Design the half wheel that drives a robot's rubber track; two sit on each drive shaft, 240 a year. Measure outward from the track's middle plane.

The belt is 76 mm wide, with half-round teeth of 3.5 mm radius at 12.7 mm pitch and its cord 1.5 mm above the wheel's lands. Its guide horns need the space out to 14 mm. The axle's height calls for 36 teeth.

A gear case stands inside the wheel, up to 47 mm in radius and 30 mm out. Its neck leaves between the two halves, 14 mm to each side.

The shaft is 15 mm and ends at 42 mm. Its 5 mm key runs from 31 to 43 and stands 2 mm proud. The keys of both halves lie in one line, and each belt tooth runs straight across both halves. A sleeve ends at 31 mm, and a 20 mm washer with an M6 screw clamps the half against it. Peak torque is 8 N m per half. Mud and stones.

36 teeth at 12.7 mm pitch give a cord radius of 72.8 mm, so the lands lie at 71.3 mm. I turn rim and bore from 6061 in one chucking, so the belt runs true, then mill the grooves at 3.8 mm radius.

The rim reaches from 15 to 39 mm. That leaves 1 mm to the horns and to the gear case's neck, and carries the belt to its edge. Inside, the half is hollow to 65.5 mm radius for the case, with about 2 mm of rim under each groove. A 2.5 mm web near the outer face joins rim and hub.

The hub is 30 mm across and runs from 31 to 43 mm, the full length of the key. It ends 1 mm past the shaft, so the washer clamps the hub. The keyway is broached in line with the middle of a groove, so that the grooves of both halves line up though they face opposite ways. At 8 N m the key presses with 1070 N on 2 x 7 mm of straight flank, or 76 MPa, which 6061-T6 stands.

The model, in CadQuery:

```python
"""Drive wheel."""

import math
import cadquery as cq

PITCH = 12.7
CARCASS = 3
END_TEETH, GROOVE_R = 36, 3.8
END_PITCH_R = END_TEETH * PITCH / (2 * math.pi)
END_R = END_PITCH_R - CARCASS / 2
WHEEL_BACK, WHEEL_FACE = 15, 39
WEB_BACK, WEB_FACE, RIM_INSIDE_R, RECESS_R = 34.5, 37, 65.5, 62
DRIVE_HUB_R, DRIVE_HUB = 15, (31, 43)
SHAFT_D = 15
KEY = 5
KEYWAY = 9.8
LEAD_IN = 0.5


def cut_grooves(wheel, radius, teeth):
    grooves = (
        cq.Workplane("XY")
        .workplane(offset=WHEEL_BACK)
        .polarArray(radius, 0, 360, teeth)
        .circle(GROOVE_R)
        .extrude(WHEEL_FACE - WHEEL_BACK)
    )
    return wheel.cut(grooves)


def cut_keyway(wheel, bottom, top):
    """DIN 6885 keyway 5 wide in a 15 mm bore, toward +X."""
    keyway = cq.Workplane("XY", origin=(0, 0, bottom)).box(
        KEYWAY, KEY, top - bottom, centered=(False, True, False)
    )
    return wheel.cut(keyway)


def make_drive_wheel():
    back, front = DRIVE_HUB
    wheel = (
        cq.Workplane("XZ")
        .polyline([
            (DRIVE_HUB_R, back),
            (DRIVE_HUB_R, WEB_BACK),
            (RIM_INSIDE_R, WEB_BACK),
            (RIM_INSIDE_R, WHEEL_BACK),
            (END_R, WHEEL_BACK),
            (END_R, WHEEL_FACE),
            (RECESS_R, WHEEL_FACE),
            (RECESS_R, WEB_FACE),
            (DRIVE_HUB_R, WEB_FACE),
            (DRIVE_HUB_R, front),
            (SHAFT_D / 2, front),
            (SHAFT_D / 2, back + LEAD_IN),
            (SHAFT_D / 2 + LEAD_IN, back),
        ])
        .close()
        .revolve(360, (0, 0, 0), (0, 1, 0))
    )
    wheel = cut_grooves(wheel, END_R, END_TEETH)
    return cut_keyway(wheel, back, front)


result = make_drive_wheel()
```
